Where a motor's cable enters, a plastic outlet is screwed to a flat metal side, and this gasket seals between them and guards the wires from the metal's edge. From the metal's outer face as datum, a wire passage 15 mm long and 10 mm wide with round ends leads inward through 2.95 to 3.4 mm of metal, and two M3 screws stand 16.6 mm apart across its width. The outlet has a round recess over it, 24.2 mm in diameter and 1.2 mm deep, and closes hard on the metal around that. A cable plug of 7.8 x 5.6 mm section must pass through. There is oil mist and some dust. With two outlets a motor, 3,000 are needed a year.

One moulded NBR piece does both jobs, so there is no loose edge guard to forget.

The disc is 23.4 mm in diameter and 1.5 mm thick. The recess closes it to 1.2 mm, a squeeze of one fifth. Between recess and metal that moves about 86 mm³ of rubber aside. The 0.4 mm of room all round takes 36 mm³, and the other 50 mm³ bulges into the wire opening, which has 108 mm³ at the disc, less the wires. The plug is through by then. The screw holes are 2.9 mm, tight on the M3 threads, so that mist can't follow the screws inward.

A sleeve 1 mm thick runs 3.6 mm into the wire passage, 0.2 mm past the metal where that is thickest, and covers its outer and inner edges. It leaves an opening of 13 x 8 mm, enough for the plug.

With its sleeve the shape can't be cut from sheet. It is pressed from a weighed charge in a mould that parts on the outer face.

The part in CadQuery (millimetres):

```python
"""Outlet gasket."""

import cadquery as cq

OUTLET_SCREW_PITCH = 16.6
WIRE_HOLE, WIRE_HOLE_L = 10, 15  # passes a finished lead's inner plug, end first
GASKET_D, GASKET_T, GASKET_SLEEVE_T, GASKET_SLEEVE_L = 23.4, 1.5, 1, 3.6  # squeezed by a fifth; its sleeve lines the wire hole
OUTLET_HOLES = [(side * OUTLET_SCREW_PITCH / 2, 0) for side in (-1, 1)]

sleeve = cq.Workplane("XY").slot2D(WIRE_HOLE_L, WIRE_HOLE, 90).extrude(-GASKET_SLEEVE_L)
openings = (
    cq.Workplane("XY")
    .slot2D(WIRE_HOLE_L - 2 * GASKET_SLEEVE_T, WIRE_HOLE - 2 * GASKET_SLEEVE_T, 90)
    .pushPoints(OUTLET_HOLES)  # tight on the screws
    .circle(2.9 / 2)
    .extrude(GASKET_SLEEVE_L, both=True)
)

result = cq.Workplane("XY").circle(GASKET_D / 2).extrude(GASKET_T).union(sleeve).cut(openings)
```
